Operators open this hatch on top of a drone at every battery change, without tools. With y aft from the wing root's leading edge, it closes a deck opening from y -211 to 39.5 that is 58 mm wide as far as y -96 and widens to 84 mm at y -6; a fixed cover 1.2 mm thick ends at y -211, with pockets under its edge at 19 mm each side of the centreline, and the next hatch, equally thick, begins at y 54 and carries a cooling scoop 9 mm high, open to the front at y 61. One M3 screw at y 45 on the centreline holds it, against suction of about 1 kPa at top speed. Below it, a strapped battery 53 mm wide, its strap 8 mm below the deck, ends at y -101, or -86 when set aft, and a payload begins at y -68, up to 59 mm wide there and up to 77 mm from y -6 aft, its strap almost touching the deck's level. It is used in rain and sun, 200 a year.

About 0.02 m² at 1 kPa is some 20 N of lift on a thin plate held at its two ends, so stiffness matters more than strength. I print it in nylon powder, which forms plate, lips and tongues together and stands being flexed.

- Ahead of y 4 the plate is 1.2 mm thick, level with its neighbours.
- Lips run just inside the opening's front and sides. Those at the sides have 0.5 mm of play, so they also centre the hatch. They are 18 mm deep in the middle, where bending is greatest, and 7 to 9 mm at the ends.
- The side lips stay outside battery and payload, and the front one passes over the battery. The one cross rib, 5 mm deep, lies at y -72, in the gap between the two.
- Two tongues, 10 mm wide and 6 mm long, slip under the front cover, so a single screw at the rear is strong enough, but the plate round it must be stiff. Some 8 N reaches the screw from the side lips, 41 mm to either side, and a strip of plate 40 mm wide and 1.2 mm thick would bend under it by 8 × 82³ / (48 × 1700 × 5.8), about 9 mm, so the rear sides would gape at top speed. So the plate is thickened upward to 3.2 mm from y 14 to its rear edge, with a slope up to it from y 4. A round seat 13 mm across stays 1.2 mm thick under the knob, so that the screw needn't be longer. The strip then bends by 8 × 82³ / (48 × 1700 × 109), about 0.5 mm, or 0.6 mm with the seat. A tall rib across the top would be lighter, but would keep the air from the scoop; this step leaves 7 of the scoop's 9 mm clear.
- A shallow panel line marks the top.

CAD program (CadQuery, mm):

```python
"""Main hatch. Two tongues go under the front cover, and one knob holds its rear. Between them a frame of fish-bellied lips stiffens it lengthwise and centres it in the bay. A thicker rear carries the lips' pull to the knob."""

import cadquery as cq


def along(a, b, x):
    """The y at x on the line through the points a and b."""
    return a[1] + (b[1] - a[1]) * (x - a[0]) / (b[0] - a[0])


def both(half):
    """A closed outline, symmetric about x = 0, from its +x half."""
    return [*half, *((-x, y) for x, y in half[::-1] if x)]


SIDES = (1, -1)
PRINT_PLAY = 0.3
DECK_Z = 70
OPENING = [(29, -211), (29, -96), (42.2, -6), (42.2, 39.5)]
HATCH_T = 1.2
HATCH_HALF = 44.5
SEAM_Y = 54
COVER_Y = (-285, -211)
MAIN_HATCH = [(34.3, COVER_Y[1] + PRINT_PLAY), (35.4, -65), (HATCH_HALF, -6), (HATCH_HALF, SEAM_Y - PRINT_PLAY)]
KEEL, KEEL_PLAY, CROSS_RIB_Y = [(-206.5, 7), (-140, 18), (-45, 18), (35, 9)], 0.5, -72  # y and depth of the main hatch's lips
PANEL_SIZE, PANEL_Y = (33, 14), -11
TAB_X, TAB_SIZE = 19, (10, 6, 1.2)  # tongues under the front cover
MAIN_KNOB_Y = 45
REAR_T, RAMP_Y, SEAT_D = 3.2, (4, 14), 13  # the plate's thick rear, the slope up to it, and the knob's seat, which stays thin


def side_prism(points, x0, x1):
    """An outline in y and z drawn out from x0 to x1."""
    return cq.Workplane("YZ", origin=(x0, 0, 0)).polyline(points).close().extrude(x1 - x0)


def tongue(front, reach):
    """The side view of a tongue that reaches forward from a hatch's edge, under its neighbour, with a lead-in."""
    top, bottom = -PRINT_PLAY, -PRINT_PLAY - TAB_SIZE[2]
    return [(front - reach, top - 0.4), (front - reach, bottom), (front + reach, bottom), (front + reach, 0), (front, 0), (front, top), (front - reach + 1, top)]


hatch = cq.Workplane("XY").polyline(both(MAIN_HATCH)).close().extrude(REAR_T).edges("|Z").fillet(1.5)
thin = [(COVER_Y[1], HATCH_T), (RAMP_Y[0], HATCH_T), (RAMP_Y[1], REAR_T), (COVER_Y[1], REAR_T)]
hatch = hatch.cut(side_prism(thin, -HATCH_HALF - 1, HATCH_HALF + 1))
hatch = (
    hatch.faces(">Z")
    .workplane(origin=(0, MAIN_KNOB_Y, 0))
    .cboreHole(3.4, SEAT_D, REAR_T - HATCH_T)
)

panel = cq.Workplane("XY", origin=(0, PANEL_Y, HATCH_T))
groove = panel.rect(*PANEL_SIZE).extrude(-HATCH_T / 3).edges("|Z").fillet(2)
island = panel.rect(PANEL_SIZE[0] - 2, PANEL_SIZE[1] - 2).extrude(-HATCH_T / 3).edges("|Z").fillet(1)
hatch = hatch.cut(groove.cut(island))

for side in SIDES:
    hatch = hatch.union(
        side_prism(tongue(MAIN_HATCH[0][1], TAB_SIZE[1]), side * TAB_X - TAB_SIZE[0] / 2, side * TAB_X + TAB_SIZE[0] / 2)
    )

(front, _), (rear, _) = KEEL[0], KEEL[-1]
outline = both([(x - KEEL_PLAY, max(y, front)) for x, y in OPENING])
inside = cq.Workplane("XY").polyline(outline).close().offset2D(-HATCH_T, "intersection").extrude(-DECK_Z)
half = along(OPENING[1][::-1], OPENING[2][::-1], CROSS_RIB_Y) - KEEL_PLAY - HATCH_T / 2
cross_rib = cq.Workplane("XY", origin=(0, CROSS_RIB_Y - HATCH_T, -5)).box(2 * half, HATCH_T, 5, centered=(True, False, False))
lips = (
    cq.Workplane("XY")
    .polyline(outline)
    .close()
    .extrude(-DECK_Z)
    .cut(inside)
    .intersect(side_prism([(front, 0), *((y, -depth) for y, depth in KEEL), (rear, 0)], -HATCH_HALF, HATCH_HALF))
    .union(cross_rib)
)

result = hatch.union(lips)
```
